1,200 a year: a concealed arm, two to a door, that swings a cabinet door 110° about an 8 mm vertical pin hidden behind the front cover. From the pin's axis with the door shut, a 5 mm steel foot plate on the door has its near face 51.5 mm inboard, with a mortise 12.3 x 10.3 centred 17.5 forward; the cover's edge stands 17 inboard and 32 forward, its inner face passes 8.1 from the axis, and it stays put, and the cabinet frame's corner is 47.5 inboard and 10.5 behind. The bracket below has an arc slot of radius 22 for a 5 mm hardened stop pin, which stands 65° round from inboard toward the rear. Someone may push 50 N on the door's free edge, 277 mm from the axis, when it is fully open.

A straight arm would hit the cover's edge, so this one is a gooseneck with a round bay about the pin. The edge's farthest corner lies 36.3 from the axis; the bay's radius is 38.5, so it passes with 2 mm to spare. The outside radius is 47, which clears the frame's corner at 48.6.

The shape is flat, so it is cut by laser from 10 mm S355. A spoke 9 wide joins the bay to the eye, which is 15 across and clears the cover's inner face by 0.6. The eye is reamed to 10 H7 for a plain bush, and the stop pin's hole to 4.97 for a press fit.

The spoke is weakest at that hole. The push makes 50 x 0.268 = 13.4 N m there, on a modulus of 112 mm³: 119 MPa even if one arm takes it all.

A tenon 12 wide and 4 long enters the foot's mortise and locates it for welding. Zinc plating follows the weld.

The part in CadQuery (millimetres):

```python
"""Hinge arm. Gooseneck about the hinge axis: its bay passes round the front cover's edge as the door opens."""

import math
import cadquery as cq

HINGE = (278.5, 374.5)
HOOK_T, HOOK_RADII, HOOK_SPOKE, HOOK_STOP = 10, (38.5, 47), 245, 22
HINGE_FOOT = (32, 56, 5)
HINGE_FOOT_Y = 392
HINGE_TENON = 12
HINGE_PIN = 8
STOP_PIN_HOLE = 4.97
PAN_X = (2.8, 222)


def sin(degrees):
    return math.sin(math.radians(degrees))


def cos(degrees):
    return math.cos(math.radians(degrees))


HOOK_PIN = (HOOK_STOP * cos(HOOK_SPOKE), HOOK_STOP * sin(HOOK_SPOKE))

shoulder = PAN_X[1] + HINGE_FOOT[2] - HINGE[0]
foot_y = HINGE_FOOT_Y - HINGE[1]
tenon = HINGE_FOOT[2] - 1

sector = (
    cq.Workplane("XY")
    .polyline([(0, 0), (-80, 50), (-80, -80), (80 * cos(HOOK_SPOKE), 80 * sin(HOOK_SPOKE))])
    .close()
    .extrude(HOOK_T / 2, both=True)
)
pad = cq.Workplane("XY", origin=(shoulder, foot_y, 0)).box(
    17, HINGE_FOOT[0] - 4, HOOK_T, centered=(False, True, True)
)
# locates the foot for welding
tongue = cq.Workplane("XY", origin=(shoulder - tenon, foot_y, 0)).box(
    tenon, HINGE_TENON, HOOK_T, centered=(False, True, True)
)
bay = cq.Workplane("XY").circle(HOOK_RADII[0]).extrude(HOOK_T, both=True)

reach = sum(HOOK_RADII) / 2
spoke_width = HOOK_RADII[1] - HOOK_RADII[0] + 0.5
spoke = (
    cq.Workplane("XY")
    .center(reach / 2 * cos(HOOK_SPOKE), reach / 2 * sin(HOOK_SPOKE))
    .slot2D(reach + spoke_width, spoke_width, HOOK_SPOKE)
    .extrude(HOOK_T / 2, both=True)
)
hub = cq.Workplane("XY").circle(7.5).extrude(HOOK_T / 2, both=True)

arm = (
    cq.Workplane("XY")
    .circle(HOOK_RADII[1])
    .extrude(HOOK_T / 2, both=True)
    .intersect(sector)
    .union(pad)
    .union(tongue)
    .cut(bay)
    .union(spoke)
    .union(hub)
    .faces(">Z")
    .workplane(origin=(0, 0, 0))
    .hole(HINGE_PIN + 2)  # H7 for the bush
    .pushPoints([HOOK_PIN])
    .hole(STOP_PIN_HOLE)  # reamed under size for the stop pin
)

result = arm
```
